- Keeps a live welding head electrically apart from the frame that carries it.
- It is clamped between an aluminium ring, 90 mm outside and 20 mm bore, and a steel flange of 90 mm.
- Two M8 bolts pass through the joint, 34 mm either side of the centre, and squeeze it with about 10 kN each. They belong to the frame's side. The flange has 11 mm holes round them, with insulating sleeves.
- Up to 100 V across it. Metal and flux dust settle on the rim, so keep at least 2.5 mm between the metals there.
- The joint must stay tight for years, near welding heat.
- 200 a year.

The voltage is easy to hold through the material, so dust on the rim decides the thickness. At 3 mm the disc gives 3 mm of surface between ring and flange.

It must also not creep, or the bolts go slack. 20 kN over about 6,000 mm² is 3.3 MPa. Phenolic laminate bears that without flowing, and it takes heat better than a soft thermoplastic sheet.

The disc is 90 mm across, flush with its neighbours, and has no centre hole because nothing passes there. The bolt holes are 8.2 mm, smaller than the flange's 11 mm. The laminate thus closes round the bolt and covers the ring under the flange's holes.

It is milled from 3 mm sheet, outline and holes in one clamping, and left uncoated.

CAD program (CadQuery, mm):

```python
"""Insulating disc."""

import cadquery as cq

SWIVEL_D = 90
SWIVEL_T = (12, 16, 3, 9.53)
SWIVEL_BOLT_R = 34

SWIVEL_BOLTS = [(s * SWIVEL_BOLT_R, 0) for s in (-1, 1)]

disc = (
    cq.Workplane("XY")
    .circle(SWIVEL_D / 2)
    .pushPoints(SWIVEL_BOLTS)
    .circle(8.2 / 2)
    .extrude(SWIVEL_T[2])
)

result = disc
```
